The yoke that rolls a drone's camera is heavier on its motor side. Unless that is corrected, the roll motor works against gravity all the time.
- Wanted: about 300 g mm about the roll axis, on the side away from the motor.
- Place: the yoke's outer face there, 37 mm to the side of the roll axis, with a hole for a 2.9 mm thread-forming screw, square to the face and right through the yoke's 7.5 mm wall. The camera turns close behind that wall.
- Nothing may reach further than 60 mm from the roll axis, or it strikes the arm above. The hole is 21 mm above the axis.
- Outdoors, in rain.
- It must be easy to shorten or exchange when each unit is balanced on the bench.

A dense metal keeps it short. In stainless steel a 10 mm cylinder, 13 mm long with a 3.2 mm bore, weighs about 7 g. Its middle lies 37 + 6.5 = 43.5 mm from the roll axis, so it gives a little over 300 g mm. In aluminium the same diameter would have to be about 30 mm long to give as much, and would strike the arm. Steel ends 50 mm out to the side, and its far corner stays some 56 mm from the axis. The head of the screw stands 2.4 mm further out, and stays within 58 mm.

The screw counts too. At 19 mm long it weighs about 1.1 g and adds some 50 g mm, so the two give about 360 g mm as drawn, a fifth more than is wanted. The cylinder must be faced to about 11 mm to bring them back to 300.

I turn it from 303 bar, which machines well and needs no protection from rain. A plain cylinder on a single central screw is also the easiest thing to trim: the fitter faces a little off the end or fits another length. Under 11.5 mm it takes a 16 mm screw, as the tip of the 19 mm one would come through the wall toward the camera.

The bore clears the 2.9 mm screw. The end toward the yoke has a 0.4 mm chamfer and the outer end one of 1 mm, so that it does not scratch hands.

CAD program (FreeCAD, mm):

```python
"""Balance weight."""

import FreeCAD as App
import Part
from FreeCAD import Vector

LEAD_IN = 0.4
WEIGHT_D = 10
WEIGHT_L = 13


def chamfered(corners):
    """The corners (r, z) of a turned section; a third number chamfers that corner."""
    points = []
    for k, corner in enumerate(corners):
        at = Vector(corner[0], 0, corner[1])
        if len(corner) == 2:
            points.append(at)
        else:
            for other in (corners[k - 1], corners[(k + 1) % len(corners)]):
                along = Vector(other[0], 0, other[1]) - at
                along.normalize()
                points.append(at + along * corner[2])
    return points


def half_section(corners):
    points = chamfered(corners)
    return Part.Face(Part.makePolygon(points + [points[0]]))


WEIGHT_SECTION = [(1.6, 0), (WEIGHT_D / 2, 0, LEAD_IN), (WEIGHT_D / 2, WEIGHT_L, 1), (1.6, WEIGHT_L)]

result = half_section(WEIGHT_SECTION).revolve(Vector(0, 0, 0), Vector(0, 0, 1), 360)
Part.show(result)
```
